Open supplies on a ward cart lie in shallow pull-out trays. Lengths run outward from the cabinet's middle, heights from the compartment's floor.

- Side walls are 486 mm apart, with ball slides 12.7 mm thick on each. The slides reach from 9 to 44 mm height.
- The slides' moving members have M4 threads at 80, 292 and 318 mm, 26.5 mm high.
- The surround's top is at 55 mm. Another tray may begin at the middle.
- A latch, 12 mm deep, is fixed to the tray's front at 366 mm by two M4 screws, 32 mm apart and 22 mm high. Its finger tab reaches 26 mm out and must be lifted by the hand that pulls.
- Load 50 N, pulled out 300 mm.
- Wiped daily; no sharp edges. 60 a year.

Sixty trays a year suit one laser-cut blank folded on a brake. Aluminium 5052-H32 folds without cracking, and 1.5 mm keeps the tray light; 50 N spread over the floor sags it by about 1.4 mm even if its edges only rest. Powder coating stands up to wiping.

The sides stand 460.6 mm apart outside, flat against the slides, with three holes each. At the top they fold out over the slides to 484 mm, which hides the slides and leaves 1 mm to each wall. The tray is 52 mm deep and hangs 3 mm above the floor, so its rim is level with the surround.

The front runs out 24 mm and then down at 55°, as a pull lip. It covers the latch's tab, so the pulling fingers find it. The lip's corners are rounded to 22 mm. The laser leaves the sheet's edges square, and they could cut a hand that pulls or wipes. So an edge-rounding machine rounds all of them to 0.5 mm on both faces before the blank is folded and coated; the program shows them square and carries the rounding as a note. The tray's four corners stay open, which saves welding but lets spills through.

The part in build123d (millimetres):

```python
"""Tray. One folded blank: rims over the slides and along the back, and a front that runs out into the pull lip.

x runs outward from the cabinet's middle; z = 0 is the tray's underside, 3 above the compartment's floor.
"""

import math
from build123d import *

HALF = 265
WALL = 22
INNER = HALF - WALL
FACE, BACK = 366, 22
TRAY_T, TRAY_R, TRAY_H, TRAY_HALF, TRAY_LIFT = 1.5, 2, 52, 242, 3
LIP_OUT, LIP_LENGTH, LIP_ANGLE, LIP_R, BACK_RIM = 24, 36, 55, 22, 11
SLIDE_T = 12.7
SLIDE_X, SLIDE_Z = 10, 26.5
SLIDE_MOVING = (70, 282, 308)
LATCH_SCREW = (16, 22)
X, Y, Z = Vector(1, 0, 0), Vector(0, 1, 0), Vector(0, 0, 1)
SIDES = (-1, 1)
DOWN = (Align.CENTER, Align.CENTER, Align.MAX)


def at(origin, z=Z, x=None):
    """A place whose own z axis points along z."""
    return Location(Plane(Vector(origin), x_dir=x or (Y if abs(Vector(z).X) > 0.9 else X), z_dir=z))


def polar(r, degrees, centre=(0, 0)):
    return centre[0] + r * math.cos(math.radians(degrees)), centre[1] + r * math.sin(math.radians(degrees))


def rounded_corner(before, corner, after, r):
    """Start, middle and end of the arc that rounds a corner."""
    a, b = (before - corner).normalized(), (after - corner).normalized()
    half = math.radians(a.get_angle(b)) / 2
    return corner + a * (r / math.tan(half)), corner + (a + b).normalized() * (r / math.sin(half) - r), corner + b * (r / math.tan(half))


def outline(points):
    """A face from corners (x, y) or (x, y, radius)."""
    if sum(p[0] * q[1] - q[0] * p[1] for p, q in zip(points, [*points[1:], points[0]])) < 0:
        points = points[::-1]
    spots = [Vector(p[0], p[1]) for p in points]
    corners = [rounded_corner(spots[k - 1], spots[k], spots[(k + 1) % len(spots)], p[2]) if len(p) > 2 and p[2] else (spots[k],) for k, p in enumerate(points)]
    edges = []
    for this, following in zip(corners, [*corners[1:], corners[0]]):
        if len(this) > 1:
            edges.append(Edge.make_three_point_arc(*this))
        if (this[-1] - following[0]).length > 1e-6:
            edges.append(Edge.make_line(this[-1], following[0]))
    return Face(Wire(edges))


def oblong(x0, x1, y0, y1, r=0):
    return outline([(x0, y0, r), (x1, y0, r), (x1, y1, r), (x0, y1, r)])


def bent(points, t, r):
    """The section of a sheet t thick along a centre line, with inside radius r at each bend."""
    spots, sides = [Vector(*p) for p in points], ([], [])
    ways = [(b - a).normalized() for a, b in zip(spots, spots[1:])]
    for k, spot in enumerate(spots):
        a, b = ways[max(k - 1, 0)], ways[min(k, len(ways) - 1)]
        mitre, left = Z.cross(a + b) / (1 + a.dot(b)), a.cross(b).Z
        for side, sign in zip(sides, (1, -1)):
            p = spot + mitre * (sign * t / 2)
            side.append((p.X, p.Y, 0 if abs(left) < 1e-6 else r if left * sign > 0 else r + t))
    return outline(sides[0] + sides[1][::-1])


def pad(face, plane, start, end, mode=Mode.ADD):
    """Extrudes a sketch on a plane from start to end along the plane's normal."""
    extrude(plane.offset(start) * face, end - start, dir=plane.z_dir, mode=mode)


def pocket(face, plane, start, end):
    pad(face, plane, start, end, Mode.SUBTRACT)


def drill(places, d, depth):
    """Holes that go down from the given places."""
    with Locations(*places):
        Cylinder(d / 2, depth, align=DOWN, mode=Mode.SUBTRACT)


TRAY_SIDE = INNER - SLIDE_T

mid, top, bend = TRAY_T / 2, TRAY_H - TRAY_T / 2, TRAY_T + TRAY_R
knee = (FACE + LIP_OUT, top)
lengthwise = bent([(BACK - BACK_RIM, top), (BACK + mid, top), (BACK + mid, mid), (FACE - mid, mid), (FACE - mid, top), knee, polar(LIP_LENGTH, -LIP_ANGLE, knee)], TRAY_T, TRAY_R)
half = [(TRAY_HALF, top), (TRAY_SIDE - mid, top), (TRAY_SIDE - mid, mid)]
# Edges are shown square: round all of the flat blank's to 0.5 on both faces before folding
with BuildPart() as tray:
    pad(lengthwise, Plane.XZ, -TRAY_HALF, TRAY_HALF)
    fillet([e for e in tray.edges() if abs(e.length - TRAY_T) < 1e-3 and e.center().X > knee[0] + 10], LIP_R)
    for s in SIDES:
        pocket(oblong(BACK, FACE, s * (TRAY_SIDE - bend), s * HALF), Plane.XY, 0, bend + 1)
        pocket(oblong(BACK - BACK_RIM, BACK + bend, s * TRAY_SIDE, s * HALF), Plane.XY, 0, TRAY_H)
    pad(bent(half + [(-y, z) for y, z in half[::-1]], TRAY_T, TRAY_R), Plane.YZ, BACK + bend, FACE - bend)
    drill([at((SLIDE_X + x, s * TRAY_SIDE, SLIDE_Z - TRAY_LIFT), Y * s) for x in SLIDE_MOVING for s in SIDES], 4.5, TRAY_T)
    drill([at((FACE, s * LATCH_SCREW[0], LATCH_SCREW[1] - TRAY_LIFT), X) for s in SIDES], 4.5, TRAY_T)

result = tray.part
```
